A toy robot's box head needs a low raised cap on its flat top, so that its outline has a second step.

Measured from the middle of the head's top face:
- the flat area is 46 mm wide and 34 mm deep, in 0.23 mm sheet;
- two slots, each 6.2 mm long (front to back) and 0.43 mm wide, lie left and right, with their outer edges 18.1 mm from the middle;
- the head is still open at front and back when the cap goes on, so a tool can reach the slots from inside.

The cap is printed in colour before forming, so it can't be soldered, glued hot or painted later. It must not lift or rattle when the head is gripped. Yearly need: 20,000.

Two slots and an open head suggest tabs that grow from the cap's own walls. The cap is therefore 36 mm wide, which puts its side walls right over the slots, and 31 mm deep, which stays on the flat.

It is drawn from 0.23 mm tinplate. A height of 1.8 mm is a shallow draw, so one stroke can form it and trim it with its tabs, and the print hardly stretches. The corners have a 3 mm radius and the top edge 1.6 mm.

Each tab is 6 mm wide, with 0.1 mm of play at either end of its slot. It drops through the head's sheet and is folded inward by 80°, with a lap of 1.2 mm. The folded tabs pull the cap's rim down on the head.

The part in build123d (millimetres):

```python
"""Crown. The origin is the middle of the head's underside, HEAD_H below the middle of its top face; z points up."""

import math
from functools import cache
from build123d import *

SIDES = (-1, 1)  # right, left
TIN = 0.23
TAB_R = 0.15
SNUG = 0.02  # between a folded tab and its sheet
HEAD_H = 42.5
CROWN_W, CROWN_D, CROWN_H, CROWN_CORNER_R, CROWN_EDGE_R = 36, 31, 1.8, 3, 1.6
CROWN_TAB_W, CROWN_TAB_LAP, CROWN_TAB_FOLD = 6, 1.2, 80


def rounded(corners):
    """A polygon from (x, y, radius) corners; a corner without a radius stays sharp."""
    with BuildSketch(mode=Mode.PRIVATE) as shape:
        points = [corner[:2] for corner in corners]
        turning = sum(a[0] * b[1] - a[1] * b[0] for a, b in zip(points, points[1:] + points[:1]))
        Polygon(*(points if turning > 0 else points[::-1]), align=None)
        for x, y, *radius in corners:
            if radius and radius[0]:
                fillet(shape.vertices().sort_by_distance((x, y, 0))[0], radius[0])
    return shape.sketch


def inset(outline, amount):
    with BuildSketch(mode=Mode.PRIVATE) as shape:
        add(outline)
        if amount:
            offset(amount=-amount)
    return shape.sketch


def plate(width, length, radius):
    with BuildSketch(mode=Mode.PRIVATE) as shape:
        RectangleRounded(width, length, radius)
    return shape.sketch


def sheet_edge(at, along, through):
    """A place on a sheet's edge: y points along the sheet and off it, z through its thickness."""
    return Plane(at, x_dir=Vector(along).cross(Vector(through)), z_dir=through)


def bend(start, width, angle, t, radius):
    """Bends the sheet on from an edge, toward z if the angle is positive; gives the new edge."""
    centre = t + radius if angle > 0 else -radius
    axis = Axis(start.from_local_coords((0, 0, centre)), start.x_dir * math.copysign(1, angle))
    revolve(start.location * Pos(0, 0, t / 2) * Rot(X=90) * Face.make_rect(width, t), axis, abs(angle))
    return Plane(start.location * Pos(0, 0, centre) * Rot(X=angle) * Pos(0, 0, -centre))


def flat(start, width, length, t, corner=0):
    """Runs the sheet on from an edge; gives the new edge."""
    shape = rounded([(-width / 2, 0), (width / 2, 0), (width / 2, length, corner), (-width / 2, length, corner)])
    extrude(start * shape, t, dir=start.z_dir)
    return Plane(start.location * Pos(0, length))


def tab(start, width, t, stem, folds, folded):
    """A round-ended tab: a straight stem, then (angle, length) folds, which are straight until it is set."""
    tip = 0.45 * min(width, 2 * folds[-1][1])
    if not folded:
        stem, folds = stem + sum(math.radians(abs(a)) * (TAB_R + t / 2) + length for a, length in folds), ()
    if stem:
        start = flat(start, width, stem, t, 0 if folds else tip)
    for k, (angle, length) in enumerate(folds, 1):
        start = flat(bend(start, width, angle, t, TAB_R), width, length, t, tip * (k == len(folds)))


CROWN_TABS = [sheet_edge((s * CROWN_W / 2, 0, HEAD_H), (0, 0, -1), (-s, 0, 0)) for s in SIDES]


@cache
def crown_form(skin, skirt=0):
    with BuildPart() as form:
        extrude(Plane.XY.offset(HEAD_H - skirt) * inset(plate(CROWN_W, CROWN_D, CROWN_CORNER_R), skin), CROWN_H + skirt - skin)
        fillet(form.edges().group_by(Axis.Z)[-1], CROWN_EDGE_R - skin)
    return form.part


@cache
def make_crown(folded=True):
    with BuildPart() as part:
        add(crown_form(0))
        add(crown_form(TIN), mode=Mode.SUBTRACT)
        for start in CROWN_TABS:
            tab(start, CROWN_TAB_W, TIN, TIN + SNUG - TAB_R, [(CROWN_TAB_FOLD, CROWN_TAB_LAP)], folded)
    return part.part


result = make_crown()
```
